- Front half of a tilting camera housing on a small drone; carries the camera module.
- Datum: centre of the tilt axis; the lens looks along -x, z is up.
- Rear half: meets it at x = -2 with an outline of 19.1 x 19.2 mm and 2.8 mm bevels. Its four corner tongues, 2 mm wide, reach 1.5 mm forward, 10.4 mm from the lens axis.
- Module: 8.5 mm square, 3 mm deep, front at x = -8.9, with a 7 mm barrel to x = -11.9.
- Lens ring: 18.8 mm outside, seated at x = -10, with a 16.8 mm bore 2.2 mm deep.
- The housing swings in a slot at least 20.3 mm wide. At 60 degrees down, a fixed stop meets its underside at x = -5.6.
- Never reopened. The lens ring is the drone's foremost point: a head-on bump at 2 m/s, with 56 g stopped within 2 mm, presses on it with about 56 N.
- Moulds open in one line.
- 200,000 a year.

Since the housing is never reopened, I glue it, and choose ABS because it bonds well. The piece is a cup with 1.1 mm walls, drawn along the lens axis, so every feature faces forward or back and the mould needs no side cores.

Inside, a square frame 1.6 mm high leaves 8.7 mm for the 8.5 mm module, which squares it up while the glue sets. The barrel passes through a 7.3 mm hole.

On the front face stands a ring 16.7 mm across and 1.2 mm high. It centres the lens ring in its 16.8 mm bore and gives the glue a wall as well as a face. In a head-on bump the lens ring presses on the front wall close to the side walls. Even if the four corners alone took the 56 N, 14 N each on a lever of 1.2 mm would bend a 7 mm width of the 1.1 mm wall to about 12 MPa, and ABS bears some 40.

The inner corners are bevelled to lie 0.05 to 0.07 mm outside the rear half's tongues, so the four corners locate the halves in both directions. The 19.1 mm width leaves at least 0.6 mm a side in the slot.

The model, in CadQuery:

```python
"""Camera front."""

import cadquery as cq

HEAD_W, HEAD_H, HEAD_BEVEL, HEAD_WALL = 19.1, 19.2, 2.8, 1.1
HEAD_SPLIT, HEAD_SHOULDER, HEAD_FACE = -2, -8.7, -10
BEZEL_D = 18.8
SENSOR_W = 8.5
BARREL_D = 7


def head_section(x, inset):
    """The camera's bevelled square, across its axis."""
    section = (
        cq.Sketch()
        .rect(HEAD_W - 2 * inset, HEAD_H - 2 * inset)
        .vertices()
        .chamfer(HEAD_BEVEL - 0.6 * inset)
        .reset()
        .vertices()
        .fillet(1.6 - inset * 0.6)
        .reset()
    )
    return section.moved(cq.Location(cq.Vector(0, 0, x)))


def along_x(d, x0, x1):
    return cq.Workplane("YZ", origin=(x0, 0, 0)).circle(d / 2).extrude(x1 - x0)


outside = [head_section(HEAD_SPLIT, 0), head_section(HEAD_SHOULDER, 0.1), head_section(HEAD_FACE, 0.9)]
inside = [head_section(HEAD_SPLIT, HEAD_WALL), head_section(HEAD_SHOULDER + 0.6, HEAD_WALL + 0.1), head_section(HEAD_FACE + HEAD_WALL, HEAD_WALL + 0.35)]

cup = cq.Workplane("YZ").placeSketch(*outside).loft(ruled=True)
cup = cup.cut(cq.Workplane("YZ").placeSketch(*inside).loft(ruled=True))

# spigot for the bezel
spigot = (
    cq.Workplane("YZ", origin=(HEAD_FACE, 0, 0))
    .circle(BEZEL_D / 2 - 1.05)
    .circle(BEZEL_D / 2 - 1.05 - HEAD_WALL)
    .extrude(-1.2)
)

# pocket for the camera module
pocket = (
    cq.Workplane("YZ", origin=(HEAD_FACE + HEAD_WALL, 0, 0))
    .rect(SENSOR_W + 0.2 + 2 * HEAD_WALL, SENSOR_W + 0.2 + 2 * HEAD_WALL)
    .rect(SENSOR_W + 0.2, SENSOR_W + 0.2)
    .extrude(1.6)
)

result = (
    cup.union(spigot)
    .union(pocket)
    .cut(along_x(BARREL_D + 0.3, HEAD_FACE - 1, HEAD_FACE + HEAD_WALL))
)
```
